This plate is the top of a turntable's frame: it holds the spindle and the motor, and the sheet hood lies flat on it. All positions are from the spindle's axis.

- Four columns below, with M6 threads at (±104, ±104).
- Spindle housing from below: pilot 55.7 mm, flange 80, four M4 screws on a 68 circle.
- Four motor hangers below, with M4 threads, at x 41.5 and 109.5, y ±34.
- Home sensor, thread M8 x 1, at (-70, 0).
- Hood on top: M3 screws at (±70, ±70); its walls' inner faces are 120.5 out, and its bends start at 119.

Someone may press on the platter with 200 N, 110 mm from the axis. The platter should not tilt visibly when that happens. The room is dry. Build rate: 150 tables a year.

The rim load reaches the plate as 200 N and 22 N m at its centre. I choose S235, 6 mm thick. Across the 182 mm left beside the centre hole, the bending moment is 200 x 0.208 / 4 + 22 / 2 = 21 N m, which gives about 20 MPa. The plate's bending lets the platter's rim sink by only one or two tenths of a millimetre. Six millimetres also gives the M4 threads one and a half diameters.

The plate is 238 mm square, so it ends where the hood's bends begin. Its outline and the 56 mm centre hole are cut by laser. The other holes are drilled in a jig.

Because the hood lies flat on top, the screws into columns and hangers are countersunk. Housing, hood and sensor screw into threads in the plate itself, so no loose nuts are needed for the housing or hood. Zinc plating is enough for a dry room.

CAD program (CadQuery, mm):

```python
"""Deck plate."""

import cadquery as cq

CLEAR = {2: 2.4, 2.5: 2.9, 3: 3.4, 4: 4.5, 5: 5.5, 6: 6.6, 8: 9}
SUNK_HEAD = 2.24  # ISO 10642 head, in diameters


def corners(x, y):
    return [(x, y), (-x, y), (-x, -y), (x, -y)]


DECK_W = 238
DECK_T = 6
DECK_R = 4
COLUMN_AT = 104
HOUSING_BOLTS = 68
HOUSING_PILOT = 56
STEPPER_AT = (75.5, 0)
HANGER_AT = 34
SENSOR_AT = (-70, 0)
SENSOR = (8, 30)
HOOD_SCREWS_AT = corners(70, 70)  # under the platter

hangers = [(STEPPER_AT[0] + x, STEPPER_AT[1] + y) for x, y in corners(HANGER_AT, HANGER_AT)]

plate = (
    cq.Workplane("XY")
    .box(DECK_W, DECK_W, DECK_T, centered=(True, True, False))
    .edges("|Z")
    .fillet(DECK_R)
    .faces(">Z")
    .workplane(origin=(0, 0, DECK_T))
    .hole(HOUSING_PILOT)
    .pushPoints(corners(COLUMN_AT, COLUMN_AT))
    .cskHole(CLEAR[6], round(SUNK_HEAD * 6, 2), 90)
    .pushPoints(hangers)
    .cskHole(CLEAR[4], round(SUNK_HEAD * 4, 2), 90)
    .polarArray(HOUSING_BOLTS / 2, 0, 360, 4)
    .hole(4)
    .pushPoints(HOOD_SCREWS_AT)
    .hole(3)
    .pushPoints([SENSOR_AT])
    .hole(SENSOR[0])
)

result = plate
```
